At each end of a small garden cart, a member must hold the two lower side rails apart and carry two uprights. The rails are 20 mm square and slotted, and their inner faces are 152 mm apart. The uprights are also 20 mm square and stand on top, centred 50 mm either side of the member's middle. Angle brackets with holes for M5 join them: on the inner side face 63.5 mm from the middle, and on the top face 72.5 mm from it. The fitters must be able to shift these joints while they square the frame. The uprights bring down about 50 N together at the loaded end. Rain and wheel spray reach it. We need 40 a year.

The joints have to slide before they are tightened, so I want a slot in each face and no drilled holes. Slotted 6063 profile of 20 x 20 mm gives that and lies flush with the rails. The slot is 6.2 mm wide and takes M5 hammer nuts.

The only size left is the length. I saw it to 152 mm, so the square ends butt against both rails and set their distance.

Strength doesn't decide anything. Each upright puts 25 N on the bar 26 mm from its end, which bends it with 650 N mm. Even with a quarter of a solid bar's section modulus, 333 mm³, that is 2 MPa. Black anodising protects it from the wet. For 40 pieces a year a saw with a length stop is all the tooling it needs.

The part in FreeCAD (millimetres):

```python
"""Cross bar."""

import FreeCAD as App
import Part
from FreeCAD import Vector

BAR, SLOT_W, SLOT_LIP, SLOT_DEEP, BAR_CORE = 20, 6.2, 1.6, 6.1, 4.2  # profile 20 x 20, slot 6
RAIL_Y = 86
CROSS_BAR = 2 * RAIL_Y - BAR


def bar_corners(z):
    """Profile 20 x 20 with a slot 6 in each face."""
    h = BAR / 2
    half = [(h, h - 1), (h, SLOT_W / 2), (h - SLOT_LIP, SLOT_W / 2), (h - SLOT_LIP, 5.5), (h - 3.4, 5.5), (h - SLOT_DEEP, 2.8)]
    face = [(x, -y) for x, y in half] + half[::-1]
    return [App.Rotation(Vector(0, 0, 1), turn).multVec(Vector(x, y, z)) for turn in range(0, 360, 90) for x, y in face]


length = CROSS_BAR

corners = bar_corners(-length / 2)
profile = Part.Face(Part.makePolygon(corners + corners[:1]))
bar = profile.extrude(Vector(0, 0, length))
core = Part.makeCylinder(BAR_CORE / 2, length + 2, Vector(0, 0, -length / 2 - 1))

result = bar.cut(core)
Part.show(result)
```
